Where an M8 bolt crosses a hollow square steel tube, something must carry its squeeze so that the tube isn't crushed. The tube is 30 mm across with 2 mm walls. The far wall has a 9 mm hole; the near wall may be opened so that the piece can be put in from outside, but the bolt's head, 13 mm across flats, must still cover the opening. In some places a flat plate lies over the near wall instead, so nothing may stand proud of it. The bolt is tightened to 8 kN. The joint sits on a building-site machine in damp air, and 16,000 pieces are needed a year.

The piece is a plain tube in compression: S235, 12 mm outside, 9 mm bore, 28 mm long. That length reaches from the inner face of the far wall to the outer face of the near one, so the head or plate bears on the sleeve and the near wall is spared.

The bore matches the clearance hole in the far wall. The outside fits an opening of about 12.25 mm, which a 13 mm head still covers. The ring's area is π/4 × (12² - 9²) = 49.5 mm², so 8 kN gives 162 MPa, under the steel's 235. A fully tightened 8.8 bolt would overload it, so the torque has to be controlled.

Sawing from round tube and tumbling off the burrs is enough. Zinc plating keeps rust out of the joint without the thickness of paint.

The part in CadQuery (millimetres):

```python
"""Bolt sleeve."""

import cadquery as cq

CLEAR = {4: 4.5, 5: 5.5, 6: 6.6, 8: 9, 12: 13}  # clearance holes
TUBE = 30
TUBE_WALL = 2
CRUSH_D = {8: 12, 12: 18}
CRUSH_L = TUBE - TUBE_WALL

d = 8
outer = CRUSH_D[d]
bore = CLEAR[d]
height = CRUSH_L

result = cq.Workplane("XY").circle(outer / 2).circle(bore / 2).extrude(height)
```
